Background: a sliding pallet carries punching dies. Its base is two long steel box beams with a 12.7 mm steel deck on top, and we need the members that tie the beams together.

What the member has to do:
- Fit between the beams, whose facing sides are 297.6 mm apart. The beams are 76.2 mm high.
- Support the deck level with the beams' tops.
- Carry up to 3 kN from one die, near the middle of its length, and give less than 0.02 mm there.
- At the tightest place, leave a 44 mm cable hole in the deck free. The hole's centre is 66 mm to the side of the member's centre line.

One pallet is built a year, with five of these in it.

The deck needs a bearing face level with the beams, so the member is as deep as they are: S235 box tube, 76.2 mm square with a 4.76 mm wall. It's sawn square to 297.6 mm and welded at both ends, and the deck is stitched to it from below.

With 3 kN at the middle of a simply supported span, it gives about 0.007 mm in bending and, being so short for its depth, another 0.004 mm in shear. That makes about 0.011 mm, within the 0.02 mm allowed, and the bending stress is about 8 MPa. The load would allow a lighter tube, but a shallower one would need packing under the deck.

The edge of the cable hole is 66 - 22 = 44 mm from the centre line, and the tube reaches 38.1 mm, which leaves about 6 mm. The ends have no chamfer because the weld covers them.

The part in build123d (millimetres):

```python
"""Pallet cross tube."""

from math import radians, tan
from build123d import *

TUBE = 76.2
WALL = 4.76
THIN_WALL = 3.175
PALLET_DEPTH = 450


def tube(length, size=TUBE, width=None, start=0, end=0):
    """Box tube along Z; start and end are its mitres."""
    wall, over = WALL if size == TUBE else THIN_WALL, size * bool(start or end)
    with BuildSketch(Plane.XY.offset(-over)) as section:
        RectangleRounded(width or size, size, 2 * wall)
        RectangleRounded((width or size) - 2 * wall, size - 2 * wall, wall, mode=Mode.SUBTRACT)
    extrude(section.sketch, length + 2 * over)
    if over:
        split(bisect_by=Plane((0, 0, 0), z_dir=(-tan(radians(start)), 0, 1)), keep=Keep.TOP)
        split(bisect_by=Plane((0, 0, length), z_dir=(-tan(radians(end)), 0, 1)), keep=Keep.BOTTOM)


with BuildPart() as part:
    tube(PALLET_DEPTH - 2 * TUBE)

result = part.part
```
